Three intermediate gear shafts in a robot's wrist drives need their centre distance set at assembly. The gears are cut with 0.15 mm of play, 20° pressure angle, and we want 0.04 mm at the tightest spot, in steps of about 0.03 mm. Design the part between each bearing and its housing; with two per shaft, that makes 1,200 a year.

The taper roller bearing, a 32005, is 47 mm across and 15 mm wide; its cup alone is 11.5 mm wide. The housing has a blind 62 mm H7 bore, 15 mm deep at one end of the shaft and 15.5 mm in the cover at the other, where a 0.5 mm shim lies under the cup. The bore's centre lies 0.15 mm from the shaft's nominal axis, square to the line between the gears. On the same side, 27.25 mm from the bore's centre, a 3 mm pin stands 4.5 mm out of the floor.

The bearing load peaks at about 20 kN. The setting must not creep, and a fitter must be able to get the part out again to change it.

I make a ring whose bore is 0.15 mm off centre, so turning it moves the shaft. At the middle setting this offset cancels the housing's and the shaft stands on its nominal axis.

The pin fixes the setting. Eleven 3.2 mm holes, 15° apart, fit over it. One hole from the middle moves the shaft 0.15 x sin 15° = 0.039 mm, which changes the play by 2 x 0.039 x tan 20° = 0.028 mm. The whole range is about 0.1 mm either way.

The outside is 62.02 mm, a transition fit in the bore, so it has hardly any play. As the bore is blind, two M4 threads take screws that jack the ring off the floor.

I turn it from C45, then grind the outside on a mandrel and the bore on an offset chuck. At 20 kN the cup presses on it with 20,000 / (47 x 11.5) = 37 MPa, so it needs no hardening.

CAD program (CadQuery, mm):

```python
"""Eccentric sleeve."""

import math
import cadquery as cq

TIGHT = 0.015  # off the radius of a bearing's seat
LEAD_IN = 0.8


def polar(r, angle, about=(0, 0)):
    return about[0] + r * math.cos(math.radians(angle)), about[1] + r * math.sin(math.radians(angle))


BEARINGS = {"32928": (140, 190, 32), "32924": (120, 165, 29), "32005": (25, 47, 15), "71920": (100, 140, 20), "22208": (40, 80, 23)}
SLEEVE_R, SLEEVE_TIGHT, ECCENTRIC = 31, 0.012, 0.15  # 62 m6 in H7
INDEX_PIN, INDEX_R, INDEX_ANGLES, JACK_ANGLES = (3, 8), 27.25, range(15, 166, 15), (-5, 185)  # two M4 screws jack a sleeve off its floor

SMALL_BEARING_R, SMALL_BEARING = BEARINGS["32005"][1] / 2 - TIGHT, BEARINGS["32005"][2]

result = (
    cq.Workplane("XY")
    .circle(SLEEVE_R + SLEEVE_TIGHT)
    .circle(SMALL_BEARING_R - 2 * ECCENTRIC)
    .extrude(SMALL_BEARING)
    .faces("<Z").edges(cq.selectors.RadiusNthSelector(-1)).chamfer(0.5)
    .faces(">Z").edges(cq.selectors.RadiusNthSelector(0)).chamfer(LEAD_IN)
    # the eccentric seat of the bearing
    .faces(">Z").workplane(origin=(0, -ECCENTRIC, 0))
    .hole(2 * SMALL_BEARING_R)
    .faces(">Z").workplane(origin=(0, 0, 0))
    .pushPoints([polar(INDEX_R, a) for a in INDEX_ANGLES])
    .hole(INDEX_PIN[0] + 0.2)
    # threads are plain at their major diameter
    .faces(">Z").workplane(origin=(0, 0, 0))
    .pushPoints([polar(INDEX_R, a) for a in JACK_ANGLES])
    .hole(4)
)
```
